What we're after is the strength inside a chair's low side bar, which keeps front and rear legs from spreading. Plastic 18 mm across will be moulded over it, 2 mm thick at least, including over both ends.

Set the datum at the bar's rear end, z forward and x outward. A 10.6 mm pin on the rear frame enters along z at x = 0 and reaches 25.5 mm in. The front frame's pin enters the other way at x = 52, from z = 319, and also reaches 25.5 mm in. Neither may have any play in the finished chair.

Guests will put a foot on it: 1,000 N down at the middle. It gets wet. 100,000 a year.

Two parallel pins 52 mm out of line mean two opposite bends. I use stock 14 x 1.5 tube in S355: 14 mm leaves the 2 mm of plastic, and the 11 mm bore leaves 0.2 mm round each pin for epoxy, which takes up the play.

The first bend is centred on a corner 46 mm from the rear end, at radius 80. The bar is then straight for its first 29 mm, so the 25.5 mm pin goes fully home. The second is a long sweep of radius 350. Both are well over three diameters, so a CNC bender makes them without flattening the tube.

The foot load is the tight case. With ends held rigid it gives 1,000 x 319 / 8 = 40 Nm, or 239 MPa; with free ends it would be double, past the 355 yield. Bonded pins lie between. I estimate about 310, and it needs a test.

The tube stops 2 mm short at both ends, and each mouth is countersunk 0.6 mm for the mould's plug. It is zinc-plated.

The part in CadQuery (millimetres):

```python
"""Brace core."""

from math import atan2, cos, pi, sin, tan
import cadquery as cq

FOOT, KNEE, TOP = (177, 0, 4.6), (133, 77, 500), (172, 1, 918)
KNEE_R = 1000
FRONT_X = 176
FRONT_Y = 404
FRONT_RINGS = (98, 195, 279, 358)
REAR_STRETCHER_Z = FRONT_RINGS[3]
BRACE_X = 124
BRACE_BENDS = ((46, 80), (165, 350))  # distance from the rear end, radius
LEG_TUBE = 22
RUNG = (14, 1.5)
END_COVER = 2
LEAD_IN = 0.6  # an open tube's end is countersunk, as the seat of the mould's sprung plug
PIN_IN = 6
BRACE_GAP = 0.5
LEG, BACK = cq.Vector(KNEE) - cq.Vector(FOOT), cq.Vector(TOP) - cq.Vector(KNEE)
KNEE_ANGLE = LEG.getAngle(BACK)
LEG_RUN = LEG.Length - KNEE_R * tan(KNEE_ANGLE / 2)
KNEE_RUN = KNEE_R * KNEE_ANGLE
UPRIGHT = cq.Plane(FOOT, xDir=BACK - LEG * (BACK.dot(LEG) / LEG.dot(LEG)), normal=LEG)


def station(run):
    """The place so far along an upright, from its own foot."""
    bent = min(max(run - LEG_RUN, 0), KNEE_RUN)
    angle, rest = bent / KNEE_R, run - LEG_RUN - bent
    return UPRIGHT.toWorldCoords(
        (
            KNEE_R * (1 - cos(angle)) + rest * sin(angle),
            0,
            LEG_RUN + KNEE_R * sin(angle) + rest * cos(angle),
        )
    )


def run_to(z):
    run = z
    for _ in range(5):
        run += z - station(run).z
    return run


BRACE_Y = station(run_to(REAR_STRETCHER_Z)).y + RUNG[0] / 2 + PIN_IN + BRACE_GAP
BRACE_STEP, BRACE_L = FRONT_X - BRACE_X, FRONT_Y - LEG_TUBE / 2 - PIN_IN - BRACE_GAP - BRACE_Y


def brace_path(short=0):
    (z1, r1), (z2, r2) = BRACE_BENDS
    lean = atan2(BRACE_STEP, z2 - z1)
    t1, t2 = r1 * tan(lean / 2), r2 * tan(lean / 2)
    return (
        cq.Workplane("XZ")
        .moveTo(0, short)
        .lineTo(0, z1 - t1)
        .tangentArcPoint((t1 * sin(lean), z1 + t1 * cos(lean)), relative=False)
        .lineTo(BRACE_STEP - t2 * sin(lean), z2 - t2 * cos(lean))
        .tangentArcPoint((BRACE_STEP, z2 + t2), relative=False)
        .lineTo(BRACE_STEP, BRACE_L - short)
    )


d, wall = RUNG
result = (
    cq.Workplane("XY", origin=(0, 0, END_COVER))
    .circle(d / 2)
    .circle(d / 2 - wall)
    .sweep(brace_path(END_COVER))
    .faces("<Z or >Z")
    .edges()
    .filter(lambda e: e.Length() < pi * (d - wall))
    .chamfer(LEAD_IN)
)
```
